Two sensors on the front of a delivery robot watch the floor ahead. One part holds both at their angles under a plastic cover. 400 a year.

Datum: a point on the column's front, on its centre line; up and forwards positive.
- Column: curved front, radius 276 mm. Under the cover it is thick enough for M3 threads only on the centre line, 5.5 mm deep.
- Depth camera, 82 x 20 x 20 mm, 45 g: looks 30 degrees down. Centre of its back 19 up, 12 forwards. M3 threads in its back at ±16, and a USB-C socket 33 to one side, whose plug needs room.
- Floor sensor, 46 x 14 x 6 mm, 5 g: looks 70 degrees down. Centre of its back 12 down, 17 forwards. Its M3 screws go in from the front at ±16.
- The cover leaves 95 mm of width and 35 of depth above the datum, and slopes back to the column below it.

The sensors weigh 50 g together, so the angles matter and strength doesn't. A single 1.9 mm mild steel blank, laser-cut and bent three times, fixes both angles in one piece.

The foot is a 14 mm strip on the column's centre line with two M3 screws, 9 and 21 mm below the datum. Being narrow, it sits almost flat on the curve: 7² / (2 x 276) = 0.09 mm of gap at its edges.

Above the foot the strip bends out by 30° and widens to a 48 x 20 mm plate, with 3.4 mm holes for the camera's screws from behind. A crossbar on the foot carries two 12 mm arms bent to 70° for the floor sensor. Its screws come from the front and nobody can hold a nut behind, so the arms are tapped M3. Zinc plating finishes it.

CAD program (build123d, mm):

```python
"""Camera bracket. The origin is the datum on the column's front; y points up and z forwards."""

import math
from build123d import *

THIN, THIN_BEND = 1.9, 2
CLEAR = {3: 3.4, 4: 4.5, 5: 5.5, 6: 6.6, 8: 9}  # clearance holes, ISO 273 medium
CAMERA_TILT, CAMERA_FOOT, CAMERA_KNEE, CAMERA_ARM, CAMERA_UP = 30, -28, 3, 30, 20
CAMERA_FOOT_W, CAMERA_PLATE_W, CAMERA_PLATE_H, CAMERA_SCREW_X, CAMERA_FOOT_SCREWS = 14, 48, 20, 16, (-21, -9)
FLOOR_TILT, FLOOR_KNEE, FLOOR_ARM, FLOOR_ARM_W, FLOOR_OUT, FLOOR_BAR_TOP = 70, -18.5, 25, 12, 18.5, -3  # the floor sensor looks 70 degrees down
FLOOR_SCREW_X = 16
CAMERA_LINE = [(CAMERA_FOOT, 0), (CAMERA_KNEE, 0), (CAMERA_KNEE + CAMERA_ARM * math.cos(math.radians(CAMERA_TILT)), CAMERA_ARM * math.sin(math.radians(CAMERA_TILT)))]
FLOOR_LINE = [(FLOOR_KNEE + FLOOR_ARM * math.cos(math.radians(FLOOR_TILT)), FLOOR_ARM * math.sin(math.radians(FLOOR_TILT))), (FLOOR_KNEE, 0), (FLOOR_BAR_TOP, 0)]
CUT = Mode.SUBTRACT
FLOOR_SCREWS = [(-FLOOR_SCREW_X, 0), (FLOOR_SCREW_X, 0)]
CAMERA_SEAT = Pos(0, CAMERA_KNEE) * Rot(CAMERA_TILT, 0, 0) * Pos(0, CAMERA_UP)
FLOOR_SEAT = Pos(0, FLOOR_KNEE) * Rot(FLOOR_TILT, 0, 0) * Pos(0, FLOOR_OUT)


def outline(points):
    """A face through corners (x, y) or (x, y, radius)."""
    at, spans, edges = [Vector(*p[:2]) for p in points], [], []
    for k, (point, corner) in enumerate(zip(points, at)):
        radius = point[2] if len(point) > 2 else 0
        back, on = (at[k - 1] - corner).normalized(), (at[(k + 1) % len(at)] - corner).normalized()
        half = math.radians(back.get_angle(on)) / 2
        spans.append((corner + back * (radius / math.tan(half)), corner + on * (radius / math.tan(half))))
        if radius:
            edges.append(Edge.make_three_point_arc(spans[k][0], corner + (back + on).normalized() * (radius / math.sin(half) - radius), spans[k][1]))
    edges += [Edge.make_line(spans[k - 1][1], spans[k][0]) for k in range(len(at))]
    face = Face(Wire.combine(edges)[0])
    return face if face.normal_at().Z > 0 else -face


def skins(line, t, bend):
    """Both faces of a sheet that lies to the left of a line, as corners with their radii."""
    at = [Vector(*p) for p in line]
    ways = [(b - a).normalized() for a, b in zip(at, at[1:])]
    near, far = [], []
    for corner, a, b in zip(at, [ways[0], *ways], [*ways, ways[-1]]):
        turn = a.cross(b).Z
        across = corner + Vector(-(a + b).Y, (a + b).X) * (t / (1 + a.dot(b)))
        near.append((corner.X, corner.Y, 0 if a == b else bend + t * (turn > 0)))
        far.append((across.X, across.Y, 0 if a == b else bend + t * (turn < 0)))
    return near, far


def bent(line, t, bend):
    """The section of a sheet of even thickness along a line."""
    near, far = skins(line, t, bend)
    return outline(near + far[::-1])


def holes(points, d):
    with BuildSketch() as sketch:
        with Locations(*points):
            Circle(d / 2)
    return sketch.sketch


def floor_bar():
    """The strip across the bracket's foot from which the floor sensor's two arms rise."""
    with BuildSketch() as sketch:
        with Locations((0, FLOOR_BAR_TOP)):
            Rectangle(2 * FLOOR_SCREW_X, 8, align=(Align.CENTER, Align.MAX))
    return sketch.sketch


with BuildPart() as part:
    extrude(Plane.YZ * bent(CAMERA_LINE, THIN, THIN_BEND), CAMERA_FOOT_W / 2, both=True)
    with BuildSketch(Plane(CAMERA_SEAT)):
        RectangleRounded(CAMERA_PLATE_W, CAMERA_PLATE_H, 3)
        add(holes([(-CAMERA_SCREW_X, 0), (CAMERA_SCREW_X, 0)], CLEAR[3]), mode=CUT)
    extrude(amount=THIN)
    extrude(floor_bar(), THIN)
    extrude([Plane.YZ.offset(x) * bent(FLOOR_LINE, THIN, THIN_BEND) for x, _ in FLOOR_SCREWS], FLOOR_ARM_W / 2, both=True)
    extrude(FLOOR_SEAT * holes(FLOOR_SCREWS, 3), -THIN, mode=CUT)
    extrude(holes([(0, y) for y in CAMERA_FOOT_SCREWS], CLEAR[3]), THIN, mode=CUT)

result = part.part
```
